Outer half of a toy rover's wheel with slanted rollers. z runs outward along the axle from the wheel's middle plane.

- Six barrel-shaped rollers, 36 mm long and 16 mm across the middle, on 2 x 41 mm pins. They touch the floor up to 16 mm from their middles. Their middles lie at 24.5 mm radius, z = 0, every 60° from 0°. They slant 45°; seen from outside, the outer end lies clockwise. This half holds the outer pin ends.
- Inner half: joins at z = 0, 1.8 mm thick there, with an 11.2 mm bore. Three 2.2 x 8 screws come through it at 9.3 mm radius, from 0°; three 2.55 mm holes at 10.3 mm radius, from 60°.
- Drive: 7 mm hexagon, z -8.2 to 1.5, narrowing to 6.8 mm at its outer end, held by a 2.6 x 8 screw from outside.
- Trim ring: 35.5 mm across, glued in. Six tabs reach in to 11.5 mm radius, each with a 1.8 mm peg, 2.3 mm long, at 13.7 mm radius.
- Load 10 N on one roller; torque 0.069 N m.
- 90,000 a year.

The hub must hold six slanted pins exactly, yet come out of a simple mould. I mould it in ABS and give each lug a saddle that opens toward the middle plane, in the line of draw. The inner half then traps the pins, and nothing is drilled.

Each pin end lies 2.2 mm deep in its lug, 1.8 mm of it past the lead-in. When a roller touches the floor 16 mm from its middle, the nearer pin end takes 10 x (19.6 + 16) / 39.2 = 9.1 N. The saddle's sides are flat, so the pin bears on a line 1.8 mm long and beds in a little. At 40 MPa, about where ABS yields, it needs a strip 9.1 / (1.8 x 40) = 0.13 mm wide. On a pin of 1 mm radius that is 0.13² / (8 x 1) = 0.002 mm deep, too little to tilt a roller.

A cup with walls of 1.5 to 2.4 mm ties the lugged rim to a dished web. A central boss reaches through the inner half and forms the hexagon socket, 7.2 mm across flats; 2 mm of floor takes the wheel screw.

Three bosses take the joining screws. Three 2.37 mm pegs clock the halves, since a twist between them would bind the pins.

The trim ring sits in a recess. Its peg holes are 0.6 mm deeper than the pegs, with room for a gate stub.

CAD program (FreeCAD, mm):

```python
"""Hub left-hand."""

import math

import FreeCAD as App
import Part
from FreeCAD import Vector

DRAFT = 0.7  # degrees, on deep moulded faces
WALL = 1.8
PLAY = 0.3  # end float of moulded pieces
GATE_ROOM = 0.6  # for the vestige of a gate
CASE_SCREW = (2.2, 8)
LARGE_SCREW = (2.6, 8)
PILOT, CLEAR = 0.8, 1.1  # pilot and clearance holes, in screw diameters
BOSS_D = 4.4
ROLLERS, ROLLER_ANGLE = 6, 45
ROLLER_PITCH = 24.5  # axle to the middle of a roller
ROLLER_END = 18
ROLLER_PIN_L = 41
LUG_END, LUG_D = 22.5, 7.2
LUG_PLAN = [(16.2, 11.6), (27.3, 11.6), (27.3, 17, 2.8), (16.6, 17)]
RIM_Z, HUB_FACE = 14.5, 17  # inner and outer face of a hub's rim
RIM_TOOTH = [(26.6, -11.2), (25.2, 0), (19.2, 9), (19.2, 12.5), (25.4, 12.5), (25.4, 15)]
CUP_R, CUP_FOOT_R = 15.7, 14.4
DISH_R, DISH_Z = 13.9, 8.6
RING_D = 35.5
RING_Z = 16.2
RING_PEG_R, RING_PEG_D, RING_PEG_L = 13.7, 1.8, 2.3
HUB_SCREW_R, HUB_SCREWS, HUB_PEG_R, HUB_PEG_D = 9.3, 3, 10.3, 2.4
HEX_AF, HEX_FOOT, HEX_TOP, WHEEL_SEAT = 7, -8.2, 1.5, 3.5
FREE = 0.15
PIN_D = 2
AXLE = Vector(0, 0, 1)


def slope(degrees):
    return math.tan(math.radians(degrees))


LUG_START = ROLLER_END + PLAY


def outline(corners, z, inset=0):
    """A closed wire through corners (u, v) or (u, v, radius), counterclockwise, moved inward by inset."""
    points = [Vector(c[0], c[1], z) for c in corners]
    path = []  # one point for a sharp corner, three for a round one
    for k, corner in enumerate(corners):
        point = points[k]
        before = (point - points[k - 1]).normalize()
        after = (points[(k + 1) % len(points)] - point).normalize()
        n1, n2 = Vector(-before.y, before.x, 0), Vector(-after.y, after.x, 0)
        mitre = (n1 + n2) * (1 / (1 + n1.dot(n2)))
        if len(corner) > 2 and corner[2]:
            centre, r = point + mitre * corner[2], corner[2] - inset
            path.append([centre - n1 * r, centre - (n1 + n2).normalize() * r, centre - n2 * r])
        else:
            path.append([point + mitre * inset])
    edges = []
    for k, p in enumerate(path):
        edges.append(Part.LineSegment(path[k - 1][-1], p[0]).toShape())
        if len(p) == 3:
            edges.append(Part.Arc(*p).toShape())
    return Part.Wire(edges)


def prism(corners, start, end, taper=0):
    """An outline extruded along Z; taper narrows it toward its end."""
    foot = outline(corners, start)
    if taper:
        return Part.makeLoft([foot, outline(corners, end, abs(end - start) * slope(taper))], True, True)
    return Part.Face(foot).extrude(Vector(0, 0, end - start))


def pad(us, vs, start, end, taper=0, r=0):
    """A rectangle that spans us and vs, extruded along Z."""
    return prism([(us[0], vs[0], r), (us[1], vs[0], r), (us[1], vs[1], r), (us[0], vs[1], r)], start, end, taper)


def post(d, places, start, end, taper=0):
    """Round bosses or holes along Z, d across at start."""
    length = abs(end - start)
    way = Vector(0, 0, math.copysign(1, end - start))
    if taper:
        return [Part.makeCone(d / 2, d / 2 - length * slope(taper), length, Vector(x, y, start), way) for x, y in places]
    return [Part.makeCylinder(d / 2, length, Vector(x, y, start), way) for x, y in places]


def turned(profile):
    """A revolve of (radius, z) about Z."""
    points = [Vector(x, 0, z) for x, z in profile]
    return Part.Face(Part.makePolygon(points + points[:1])).revolve(Vector(0, 0, 0), AXLE, 360)


def pilots(screw, places, start, depth):
    """Holes for self-tapping screws, each with a lead-in, and drafted below its mouth."""
    mouth = start + math.copysign(3.2, depth)
    return [
        *post(screw[0] * PILOT, places, start, mouth),
        *post(screw[0] * PILOT, places, mouth, start + depth, 0.55),
        *post(screw[0] * PILOT + 0.6, places, start, start + math.copysign(0.35, depth), 45),
    ]


def mirrored(half):
    """A whole outline from its half at positive v."""
    return [*[(c[0], -c[1], *c[2:]) for c in half], *reversed(half)]


def around(radius, count, first=0):
    return [(radius * math.cos(a), radius * math.sin(a)) for a in (math.radians(first + k * 360 / count) for k in range(count))]


def polar(shape, first=0):
    """A copy of a shape for each roller."""
    return [shape.rotated(Vector(0, 0, 0), AXLE, first + k * 360 / ROLLERS) for k in range(ROLLERS)]


ORIGIN = [(0, 0)]

# The first roller of a wheel, its z toward the outer lug
ROLLER_PLACE = App.Placement(Vector(ROLLER_PITCH, 0, 0), App.Rotation(Vector(1, 0, 0), -ROLLER_ANGLE))


def pin_saddle():
    """Takes a roller pin's end. It is open toward the wheel's middle, so that it is moulded in the line of draw and hub and plate trap the pin"""
    r, end = PIN_D / 2, ROLLER_PIN_L / 2 + 0.03
    roof_start, roof_end, heel = (ROLLER_PLACE.multVec(Vector(0, across, along)) for across, along in ((-r, LUG_START - 1), (-r, end), (r - 0.15, end)))
    side = [(roof_start.y, roof_start.z), (roof_end.y, roof_end.z), (heel.y, heel.z), (heel.y + 0.06, 9), (roof_start.y, 9)]
    points = [Vector(ROLLER_PITCH - PIN_D, y, z) for y, z in side]
    saddle = Part.Face(Part.makePolygon(points + points[:1])).extrude(Vector(2 * PIN_D, 0, 0))
    saddle = saddle.common(pad((ROLLER_PITCH - r - 0.03, ROLLER_PITCH + r + 0.03), (0, 20), 9, HUB_FACE, taper=0.6))
    lead_in = pad((-r - 0.5, r + 0.5), (-r - 0.5, 5), LUG_START - 0.1, LUG_START + 0.5, taper=45)
    return saddle.fuse(lead_in.transformed(ROLLER_PLACE.toMatrix()))


def lugged_rim():
    """The saw-toothed rim with its six slanted lugs."""
    r = LUG_D / 2
    lug = prism(mirrored([(-12, r), (r, r, r - 0.2)]), LUG_START, LUG_END, taper=12)
    lug = lug.transformed(ROLLER_PLACE.toMatrix()).common(prism(LUG_PLAN, 0, HUB_FACE - 0.1))
    corners = [App.Rotation(AXLE, k * 360 / ROLLERS).multVec(Vector(x, y, 0)) for k in range(ROLLERS) for x, y in RIM_TOOTH]
    rim = prism([(p.x, p.y) for p in corners], RIM_Z, HUB_FACE)
    rim = rim.fuse(polar(lug)).removeSplitter()
    facet = prism([(15.4, 14.2), (26, 14.2), (22.5, 21.5)], HUB_FACE + 0.1, HUB_FACE - 1, taper=40)  # behind each lug
    rim = rim.cut(polar(facet))
    rim = rim.cut(polar(pin_saddle()))
    return rim.cut(post(2 * CUP_R - 1, ORIGIN, RIM_Z - 1, HUB_FACE + 1)).removeSplitter()


HUB_PEGS = around(HUB_PEG_R, HUB_SCREWS, 180 / HUB_SCREWS)


def make_hub_right_hand():
    ring = RING_D / 2 + 0.15
    hub = turned([(0, 12), (3.9, 12), (4.1, DISH_Z + 0.7), (12.8, DISH_Z), (DISH_R, RING_Z), (ring, RING_Z), (ring, HUB_FACE + 0.7), (ring + 0.8, HUB_FACE + 0.7), (20.6, HUB_FACE), (20.6, RIM_Z),
                  (CUP_R, RIM_Z), (CUP_FOOT_R, 0), (12.9, 0), (12.7, DISH_Z - WALL), (5.6, DISH_Z - 1.2), (5.35, HEX_FOOT + 0.2), (0, HEX_FOOT + 0.2)])
    rib = pad((11.6, 14.5), (-2.1, 2.1), DISH_Z - 0.5, RING_Z, taper=DRAFT, r=0.8)  # under each tab of the ring
    hub = hub.fuse(polar(rib)).removeSplitter()
    spoke = prism(mirrored([(3.6, 0.9), (13.2, 1.9)]), DISH_Z - 0.3, DISH_Z + 1.2, taper=10)  # between two tabs
    hub = hub.fuse(polar(spoke, 180 / ROLLERS))
    hub = hub.fuse(post(BOSS_D, around(HUB_SCREW_R, HUB_SCREWS), 0, DISH_Z - 1, taper=-DRAFT)).removeSplitter()
    hub = hub.cut(pilots(CASE_SCREW, around(HUB_SCREW_R, HUB_SCREWS), 0, 6.9))
    hub = hub.fuse(post(HUB_PEG_D - 0.03, HUB_PEGS, -1.3, DISH_Z - 1, taper=-DRAFT))  # centre and clock the plate
    hub = hub.fuse(post(HUB_PEG_D - 0.03, HUB_PEGS, -1.3, -1.8, taper=35))
    hub = hub.cut(post(5.6, ORIGIN, 12, WHEEL_SEAT, taper=DRAFT))
    hub = hub.cut(post(LARGE_SCREW[0] * CLEAR, ORIGIN, HEX_TOP, WHEEL_SEAT))
    hub = hub.cut(prism(around((HEX_AF + 0.2) / math.sqrt(3), 6), HEX_FOOT, HEX_TOP, taper=0.6))
    hub = hub.fuse(lugged_rim()).removeSplitter()
    hub = hub.cut(post(2 * ring, ORIGIN, RING_Z, HUB_FACE + 1))
    hub = hub.cut(post(RING_PEG_D + FREE, around(RING_PEG_R, ROLLERS), RING_Z, RING_Z - RING_PEG_L - GATE_ROOM))
    return hub.removeSplitter()


part = make_hub_right_hand()

result = part.mirror(Vector(0, 0, 0), Vector(0, 1, 0))
Part.show(result)
```
